This cover closes a small servo's gear room and carries the whole servo in its tray. Sizes in mm from the centre of its lower joint face, z up.

- Joint: lips 10.98 × 25.98 outside, 1.6 tall, enter it.
- Screws: four 1.6 thread-forming, x ±4.8, y ±12.3, tips at z 5.6.
- Pins, 1.2 diameter: y -6.6, tip z 7.0; y -0.3, tip z 10.7.
- Output, y 6.7: bush 6.6 × 1.9 from z 9.6, 56 N sideways; horn above z 12.4.
- Gears: radius 5.3 at y 6.7 to z 9.4; radius 2.6 at y -0.3 to z 9.5; radius 5.1 at y -0.3 to z 5.8; at y -6.6, radius 5.1 to z 3.4 and 1.84 to z 5.9.
- Tray: opening 28.5 × 13.5, top face 0 to 2 below z 0. Rubber mounts 35.2 apart suit 4.7 holes in 2 mm plate and enter from the ends.
- Label: 9.4 × 5.2 × 0.15, at y -8.8.
- 100,000 a year.

The gears rise toward the output, so the cover is stepped: its ceiling is at 6.5 mm round the short pin and 9.6 mm over the output. A round boss makes room for the tall pinion at y -0.3, where the step would otherwise cut through it.

It is injection moulded in PBT-GF30. One core forms the chamber, both pin seats and the bush seat, which keeps them in line. The pin holes have 0.01 mm of play and a funnel, since both pins must enter blind.

The bush presses into an 8.8 mm collar, leaving about 1.1 mm of wall round it, up to a lip that stops it from being pushed out.

The tabs are part of this cover, so the load at the upper bearing reaches the tray without crossing a seam. Each is 2 mm thick, with a 4.7 mm hole open through a 2.7 mm gap and a short rib at each side.

The label's recess leaves only 0.35 mm over the short pin's seat.

CAD program (build123d, mm):

```python
"""Top cover. Its origin is the centre of the lower joint face; the Z_ sizes count from the floor under the servo, 19.7 mm lower."""

from math import radians, tan
from build123d import *

CASE_W, CASE_L, CASE_R = 13.0, 28.0, 1.0
WALL, ROOM_R = 1.0, 0.6
DRAFT = 0.5
EDGE_R = 0.5
Z_SEAM = 19.7
Z_LOW, Z_HIGH = 26.8, 29.8
Y_OUTPUT = 6.7
STAGES = [  # module, pinion teeth, wheel teeth, pressure angle, profile shift, addenda of pinion and wheel, backlash
    (0.2, 9, 45, 20, 0.5, (0.85, 1.0), 0.03),
    (0.35, 8, 28, 20, 0.35, (0.9, 0.85), 0.04),
    (0.35, 8, 28, 20, 0.35, (0.9, 0.85), 0.04),
    (0.5, 8, 20, 22.5, 0.25, (0.9, 0.85), 0.05),
]
CENTRES = [module * (pinion + wheel) / 2 for module, pinion, wheel, *_ in STAGES]
Y_MIDDLE = Y_OUTPUT - CENTRES[3]
Y_FAR = Y_MIDDLE - CENTRES[1]
Y_STEP = -0.5
PANEL_H, PANEL_W, PANEL_L, PANEL_R, PANEL_DRAFT = 0.5, 11.2, 26.0, 0.5, 10
Z_LOW_PANEL, Z_HIGH_PANEL = Z_LOW + PANEL_H, Z_HIGH + PANEL_H
Y_HIGH_PANEL = 0.1
BOSS_D, BOSS_PANEL_D, BLEND_R = 6.8, 5.8, 0.4
PIP_D, PIP_H, PIP_R = 2.8, 0.6, 0.2
COLLAR_D = 8.8
Z_COLLAR = 31.7
TAB_SPAN, TAB_T, TAB_PITCH, TAB_HOLE, TAB_GAP, TAB_ROOT_R = 40.4, 2.0, 35.2, 4.7, 2.7, 0.7
RIB_W, RIB_H, RIB_TOP, RIB_FOOT, RIB_R = 1.3, 1.1, 2.1, 2.9, 0.5
RECESS_W, RECESS_L, RECESS_DEPTH, Y_LABEL = 10.0, 5.8, 0.2, -8.8
Z_LOW_CEILING, Z_HIGH_CEILING, COVE_R = 26.2, 29.3, 0.3
PINION_ROOM_D, SEAT_BOSS_D, Z_SEAT_BOSS = 5.5, 2.6, 25.65
SHAFT_HOLE_D = 5.3
LEAD_IN = 0.3
SCREW_X, SCREW_Y = 4.8, 12.3
SCREW_CLEAR_D, SCREW_PILOT_D, PILOT_FLOOR, POST_R = 1.75, 1.25, 0.8, 1.6
SCREWS = [(x, y) for y in (-SCREW_Y, SCREW_Y) for x in (-SCREW_X, SCREW_X)]
PIN_D = 1.2
PIN_PLAY = 0.01
PIN_END_PLAY = 0.05
FUNNEL_ANGLE = 120
MIDDLE_PIN_L, Z_MIDDLE_PIN, FAR_PIN_L, Z_FAR_PIN = 11.0, 19.4, 5.5, 21.2
BUSH_D = 6.6
BUSH_L = 1.9
BUSH_PRESS = 0.02


def heights_from(origin):
    """Sketch planes at heights above the floor, for a piece whose own origin is at that height; way = -1 faces down."""
    return lambda z, way=1: Plane((0, 0, z - origin), x_dir=(way, 0, 0), z_dir=(0, 0, way))


def edges_at(builder, z, radius=None):
    """A part's edges that lie level at that height; with a radius, only the circles of that size."""
    level = [edge for edge in builder.edges() if all(abs((edge @ t).Z - z) < 1e-4 for t in (0, 0.4, 1))]
    return [edge for edge in level if radius is None or edge.geom_type == GeomType.CIRCLE and abs(edge.radius - radius) < 0.05]


def drafted(sketch, height, angle=DRAFT):
    """A level sketch drawn up by height (down, if negative); its walls lean in by the draft angle."""
    pull = (0, 0, 1 if height > 0 else -1)
    with BuildPart() as prism:
        extrude(sketch, abs(height), dir=pull)
        walls = [face for face in prism.faces() if abs(face.normal_at().Z) < 0.5]
        draft(walls, Plane(sketch.faces()[0].center(), z_dir=pull), angle)
    return prism.part


def corner_posts(radius):
    """The four corners of the case, each closed by an arc of that radius round its screw."""
    reach = 2 * CASE_R + 2 * radius
    with BuildSketch() as sketch:
        with GridLocations(2 * (SCREW_X - radius + reach), 2 * (SCREW_Y - radius + reach), 2, 2):
            RectangleRounded(2 * reach, 2 * reach, radius)
    return sketch.sketch


def room(width, y_from, y_to, post_radius=POST_R, corner=ROOM_R):
    """The plan of a shell's inside, clear of the screw posts."""
    posts = corner_posts(post_radius)
    with BuildSketch() as sketch:
        with Locations((0, (y_from + y_to) / 2)):
            Rectangle(width, y_to - y_from)
        add(posts, mode=Mode.SUBTRACT)
        on_walls = [v for v in sketch.vertices() if min(width / 2 - abs(v.X), v.Y - y_from, y_to - v.Y) < 1e-4]
        fillet(on_walls, corner)
    return sketch.sketch


def cover_block(y_from, y_to, z_top):
    """One level of the top cover: drafted walls with a rounded top edge."""
    with BuildPart() as block:
        with BuildSketch():
            with Locations((0, (y_from + y_to) / 2)):
                RectangleRounded(CASE_W, y_to - y_from, CASE_R)
        extrude(amount=z_top - Z_SEAM, taper=DRAFT)
        fillet(block.edges().group_by(Axis.Z)[-1], EDGE_R)
    return block.part


def chamber(y_from, y_to, height):
    """A room that is open below, coved under its ceiling."""
    with BuildPart() as hollow:
        add(drafted(room(CASE_W - 2 * WALL, y_from, y_to), height))
        fillet(hollow.edges().group_by(Axis.Z)[-1], COVE_R)
    return hollow.part


def turret(diameter, height, edge_radius):
    """A round boss with a blend at its foot and a rounded top edge."""
    radius = diameter / 2
    with BuildPart() as boss:
        with BuildSketch(Plane.XZ) as profile:
            Polygon((0, -PANEL_H / 2), (radius + BLEND_R + 0.1, -PANEL_H / 2), (radius + BLEND_R + 0.1, 0), (radius, 0),
                    (radius - height * tan(radians(2 * DRAFT)), height), (0, height), align=None)
            fillet(profile.vertices().sort_by_distance((radius, 0))[0], BLEND_R)
            fillet(profile.vertices().sort_by_distance((radius, height))[0], edge_radius)
        revolve(axis=Axis.Z)
    return boss.part


def tab():
    """The mounting tab at +y, with its keyhole, root blend and two edge ribs."""
    wall = CASE_L / 2 - TAB_T * tan(radians(DRAFT))
    with BuildPart() as part:
        with BuildSketch() as plate:
            with Locations((0, CASE_L / 2 - 2 * CASE_R)):
                Rectangle(CASE_W, (TAB_SPAN - CASE_L) / 2 + 2 * CASE_R, align=(Align.CENTER, Align.MIN))
            fillet(plate.vertices().group_by(Axis.Y)[-1], CASE_R)
        extrude(amount=TAB_T + RIB_H, taper=DRAFT)
        with BuildSketch(Plane.YZ):
            Polygon((CASE_L / 2 + RIB_FOOT, TAB_T), (TAB_SPAN, TAB_T), (TAB_SPAN, TAB_T + RIB_H), (CASE_L / 2 + RIB_TOP, TAB_T + RIB_H), align=None)
        extrude(amount=CASE_W, both=True, mode=Mode.SUBTRACT)
        with BuildSketch(Plane.YZ) as between:
            with Locations((wall - 0.05, TAB_T)):
                Rectangle(TAB_SPAN / 2, 2 * RIB_H, align=Align.MIN)
            fillet(between.vertices().sort_by_distance((wall, TAB_T))[0], TAB_ROOT_R)
        extrude(amount=CASE_W / 2 - RIB_W, both=True, mode=Mode.SUBTRACT)
        noses = [e for e in part.edges().filter_by(GeomType.LINE) if abs(abs(e.center().X) - CASE_W / 2 + RIB_W) < 0.01 and abs(e.center().Z - TAB_T - RIB_H / 2) < 0.01 and e.center().Y > CASE_L / 2 + RIB_TOP]
        fillet(noses, RIB_R)
        with BuildSketch():
            with Locations((0, TAB_PITCH / 2)):
                Circle(TAB_HOLE / 2)
                Rectangle(TAB_GAP, TAB_HOLE, align=(Align.CENTER, Align.MIN))
        extrude(amount=TAB_T + RIB_H, mode=Mode.SUBTRACT)
    return part.part


at = heights_from(Z_SEAM)
inner_y = CASE_L / 2 - WALL
with BuildPart() as cover:
    add(cover_block(-CASE_L / 2, Y_OUTPUT, Z_LOW))
    add(cover_block(Y_STEP, CASE_L / 2, Z_HIGH))
    with PolarLocations(0, 2):
        add(tab())
    # raised panels, the boss over the middle pin and the collar round the output
    with BuildSketch(at(Z_LOW)):
        RectangleRounded(PANEL_W, PANEL_L, PANEL_R)
    extrude(amount=PANEL_H, taper=PANEL_DRAFT)
    with Locations((0, Y_MIDDLE, Z_LOW_PANEL - Z_SEAM)):
        add(turret(BOSS_D, Z_HIGH - Z_LOW_PANEL, BLEND_R))
    with BuildSketch(at(Z_HIGH)):
        with Locations((0, Y_HIGH_PANEL)):
            RectangleRounded(PANEL_W, PANEL_L / 2 - Y_HIGH_PANEL, PANEL_R, align=(Align.CENTER, Align.MIN))
    extrude(amount=PANEL_H, taper=PANEL_DRAFT)
    with BuildSketch(at(Z_HIGH)):
        with Locations((0, Y_MIDDLE)):
            Circle(BOSS_PANEL_D / 2)
    extrude(amount=PANEL_H, taper=PANEL_DRAFT)
    with BuildSketch(at(Z_HIGH_PANEL)):
        with Locations((0, Y_MIDDLE)):
            Circle(PIP_D / 2)
    extrude(amount=PIP_H, taper=2 * DRAFT)
    fillet(cover.edges().group_by(Axis.Z)[-1] + edges_at(cover, Z_HIGH_PANEL - Z_SEAM, PIP_D / 2), PIP_R)
    with Locations((0, Y_OUTPUT, Z_HIGH_PANEL - Z_SEAM)):
        add(turret(COLLAR_D, Z_COLLAR - Z_HIGH_PANEL, PIP_R))
    with BuildSketch(at(Z_LOW_PANEL)):
        with Locations((0, Y_LABEL)):
            Rectangle(RECESS_W, RECESS_L)
    extrude(amount=-RECESS_DEPTH, mode=Mode.SUBTRACT)
    # the gear chamber
    add(chamber(-inner_y, inner_y, Z_LOW_CEILING - Z_SEAM), mode=Mode.SUBTRACT)
    add(chamber(Y_STEP + WALL, inner_y, Z_HIGH_CEILING - Z_SEAM), mode=Mode.SUBTRACT)
    with BuildSketch(at(Z_LOW_CEILING)):
        with Locations((0, Y_MIDDLE)):
            Circle(PINION_ROOM_D / 2)
    extrude(amount=Z_HIGH_CEILING - Z_LOW_CEILING, taper=DRAFT, mode=Mode.SUBTRACT)
    with BuildSketch(at(Z_LOW_CEILING)):
        with Locations((0, Y_FAR)):
            Circle(SEAT_BOSS_D / 2)
    extrude(amount=Z_SEAT_BOSS - Z_LOW_CEILING)
    # seats for the pins and the bush, pilots for the screws
    for y, mouth, end in ((Y_FAR, Z_SEAT_BOSS, Z_FAR_PIN + FAR_PIN_L), (Y_MIDDLE, Z_HIGH_CEILING, Z_MIDDLE_PIN + MIDDLE_PIN_L)):
        with Locations(Location((0, y, mouth - Z_SEAM), (180, 0, 0))):
            CounterSinkHole((PIN_D + PIN_PLAY) / 2, PIN_D / 2 + LEAD_IN, end + PIN_END_PLAY - mouth, FUNNEL_ANGLE)
    with Locations(Location((0, Y_OUTPUT, Z_HIGH_CEILING - Z_SEAM), (180, 0, 0))):
        CounterSinkHole((BUSH_D - BUSH_PRESS) / 2, BUSH_D / 2 + LEAD_IN, BUSH_L, 90)
    with BuildSketch(at(Z_HIGH_CEILING)):
        with Locations((0, Y_OUTPUT)):
            Circle(SHAFT_HOLE_D / 2)
    extrude(amount=Z_COLLAR - Z_HIGH_CEILING, mode=Mode.SUBTRACT)
    for x, y in SCREWS:
        with Locations(Location((x, y, 0), (180, 0, 0))):
            CounterSinkHole(SCREW_PILOT_D / 2, SCREW_CLEAR_D / 2, (Z_HIGH if y > Y_STEP else Z_LOW) - PILOT_FLOOR - Z_SEAM, 90)

result = cover.part
```
